- An air spring over a finger knuckle: pressure lengthens it and closes the finger, vacuum opens it.
- Its axis lies 21 mm above the joint, which turns from -17 to 95 degrees. It must push with 13 N or more at 100 kPa; supply is -60 to 150 kPa.
- Datum: the facing sides of two 2 mm uprights, 31 mm apart with the finger straight. Each has a 9.7 mm eye.
- In each eye sits a fitting with an 8.5 mm bead, then an 8.3 mm spigot from 2 mm behind the face. A ferrule from 2.1 to 4.1 mm behind it closes to 8.8 mm.
- The fittings' noses reach up to 12 mm inside, tapering from 8.5 to 6 mm.
- A guide 1.5 mm thick, bored 10.1 mm, holds it at mid-length.
- Neighbouring fingers leave 20 mm of width.
- 15,000 a year.

Push comes from diameter, and travel from folded wall. With 17 mm crests, 10 mm roots and a 0.3 mm wall, the mean area is 137 mm², which gives 13.7 N at 100 kPa with the finger straight. As it closes, the folds' own spring takes a growing share: about 10 N is left at 58 degrees and 5 N at 88, so the 13 N is met only near straight.

To hold it to 95 degrees, the bellows must be moulded as long as it is at 58 degrees, 31 + 21 = 52 mm, squeezed to 31 mm at fitting, and have 18 mm crests. Its mean area is then 147 mm², which gives 14.7 N at 58 degrees, where the spring takes nothing. The deeper folds are about 30% softer, so the last 37 degrees cost some 1.6 N and leave 13.1 N. Vacuum pulls with 8.8 N, and still opens the finger against 3 to 4 N of spring. The margin is thin, so the push at 95 degrees must be measured on a first sample.

At 95 degrees the far side, 29.5 mm above the joint, must reach 31 + 49 = 80 mm. Fourteen folds with about 8 mm of wall each hold some 112 mm, so the wall unfolds more than it stretches.

The material is a propylene-ethylene elastomer of 70 to 90 MPa. Ordinary polypropylene is about sixteen times stiffer. Blow moulding makes the closed folds in one piece. Crests and roots are rounded to spread the strain.

The middle root is widened by a 1.4 mm land for the guide, without which the column would bow out. Inside, the roots clear 9.4 mm, so the noses fit.

The necks are 9.1 mm outside, to pass the eyes, and reamed to 8.2 mm, because blown walls vary and this one must seal. The ferrule presses the 0.45 mm wall to 0.25.

The model, in CadQuery:

```python
"""Knuckle bellows."""

import math
import cadquery as cq

CREST_D, ROOT_D, CREST_BORE_R, ROOT_R = 17, 10, 0.35, 0.25
LENGTH, FOLDS, WALL, LAND = 31, 14, 0.3, 1.4  # the land widens the middle root for a guide
NECK_D = 9.1
NECK_BORE = 8.2
NECK_LEAD = 0.25
NECK_L = 4.3


def fold_runs(inside):
    """The outside or inside of a bellows as runs of (radius, distance along it): a neck, an arc at each crest and root, a neck."""
    pitch, outer = (LENGTH - LAND) / FOLDS, CREST_BORE_R + WALL
    crest, root = CREST_D / 2 - outer, ROOT_D / 2 + ROOT_R
    lean = math.atan2(pitch / 2, crest - root) - math.asin((outer + ROOT_R) / math.hypot(pitch / 2, crest - root))
    rounds = ((root, -ROOT_R - WALL), (crest, CREST_BORE_R)) if inside else ((root, -ROOT_R), (crest, outer))

    def arc(k, start=-1, end=1):
        centre, radius = rounds[k % 2]
        middle = k * pitch / 2 + LAND * (k + start / 2 >= FOLDS)
        turns = [(math.pi / 2 - lean) * t for t in (start, (start + end) / 2, end)]
        return [(centre + radius * math.cos(t), middle + abs(radius) * math.sin(t)) for t in turns]

    arcs = []
    for k in range(1, 2 * FOLDS):
        arcs += [arc(k, end=0), arc(k, start=0)] if k == FOLDS else [arc(k)]
    if inside:
        neck = [(NECK_BORE / 2, WALL), (NECK_BORE / 2, -NECK_L - 1)]
    else:
        neck = [(NECK_D / 2, 0), (NECK_D / 2, NECK_LEAD - NECK_L), (NECK_D / 2 - NECK_LEAD, -NECK_L)]
    return [neck[::-1], *arcs, [(r, LENGTH - s) for r, s in neck]]


def straight_folds(inside):
    first, *arcs, last = [[(r, -s) for r, s in run] for run in fold_runs(inside)]
    profile = cq.Workplane("XY").moveTo(0, first[0][1])
    for point in first:
        profile = profile.lineTo(*point)
    for start, middle, end in arcs:
        profile = profile.lineTo(*start).threePointArc(middle, end)
    for point in last:
        profile = profile.lineTo(*point)
    return profile.lineTo(0, last[-1][1]).close().revolve(360, (0, 0, 0), (0, 1, 0))


result = straight_folds(inside=False).cut(straight_folds(inside=True))
```
